Seven of these stand in a row, 40 mm apart, and guide single seeds from vacuum needles into tray cells. We need 140 a year.

Each sits in a reamed 16 mm hole in a steel bar 6 mm thick; the bar's top is the datum. The needle is 0.82 mm thick and comes in on an arc. Its tip is 3.7 mm off the hole's axis when 7 mm above the datum, and stops within 1 mm of the axis, 6 mm below the datum. A seed of up to 4 mm hangs under it and must touch nothing on the way in. Then it is blown off and must fall within 6 mm of the axis. The tray's top passes 27 mm below the datum and must not be touched. Expect dust, damp and wiping.

The seed's path shapes the inside. The mouth opens to 22 mm at the rim, 7 mm above the bar, because the needle arrives off centre there. It narrows to a 13 mm well just above the bar's top. A 4 mm seed is then about 2 mm off the axis, so it passes the wall by over 2 mm. Below the resting needle a cone leads to an 8 mm throat, which lets the seed out within 4 mm of the axis and is twice as wide as the largest seed.

The spout is 12 mm outside and ends 24 mm below the bar's top, 3 mm above the tray, so the seed has little free fall.

I turn it from acetal, spout first, then hold it by the rim to bore the funnel. A mould would not pay for 140 a year. The 27 mm rim rests on the bar. A 16.1 mm neck presses into the hole, and a 16.6 mm barb snaps out below, so no screws collect dust.

The model, in build123d:

```python
"""Cup. A funnel whose spout ends 3 mm above the tray."""

from build123d import *

LEAD_IN = 0.5
PLASTIC_PRESS, BARB, BARB_PLAY = 0.1, 0.3, 0.3  # acetal in a reamed hole, with a barb behind the plate
CUP_BAR_T = 6
CUP_D, CUP_H, CUP_MOUTH, CUP_FLARE = 27, 7, 20, 1
CUP_SEAT_D, CUP_SPOUT_D, CUP_THROAT, CUP_DROP = 16, 12, 8, 24
CUP_WELL, CUP_FUNNEL_ZS = 13, (5, 1, -8, -15)  # leaves room for a 5 mm seed on the needle
CUP_OUTSIDE = [(CUP_SPOUT_D, -CUP_DROP), (CUP_SPOUT_D, -2.5 * CUP_BAR_T), (CUP_SEAT_D + 2 * BARB, -CUP_BAR_T - 1), (CUP_SEAT_D + 2 * BARB, 0), (CUP_D, 0), (CUP_D, CUP_H)]
CUP_INSIDE = [(CUP_MOUTH + 2 * CUP_FLARE, CUP_H), (CUP_MOUTH, CUP_H - CUP_FLARE), *zip((CUP_MOUTH, CUP_WELL, CUP_WELL, CUP_THROAT), CUP_FUNNEL_ZS), (CUP_THROAT, -CUP_DROP)]


def turned(*steps, mode=Mode.ADD):
    """A body about Z through steps of (diameter, z)."""
    with BuildSketch(Plane.XZ) as half:
        with BuildLine():
            Polyline((0, steps[0][1]), *((d / 2, z) for d, z in steps), (0, steps[-1][1]), close=True)
        make_face()
    revolve(half.sketch, Axis.Z, mode=mode)


def barbed_seat(hole, z0, z1):
    """The recess behind a barb, which is pressed into a plate's hole."""
    with BuildSketch(Plane.XY.offset(z0)) as ring:
        Circle(hole / 2 + 2 * BARB)
        Circle((hole + PLASTIC_PRESS) / 2, mode=Mode.SUBTRACT)
    extrude(ring.sketch, z1 - z0, mode=Mode.SUBTRACT)


with BuildPart() as cup:
    turned(*CUP_OUTSIDE)
    chamfer(cup.edges().sort_by(Axis.Z)[-1], LEAD_IN)
    barbed_seat(CUP_SEAT_D, -CUP_BAR_T - BARB_PLAY, 0)
    turned(*CUP_INSIDE, mode=Mode.SUBTRACT)

result = cup.part
```
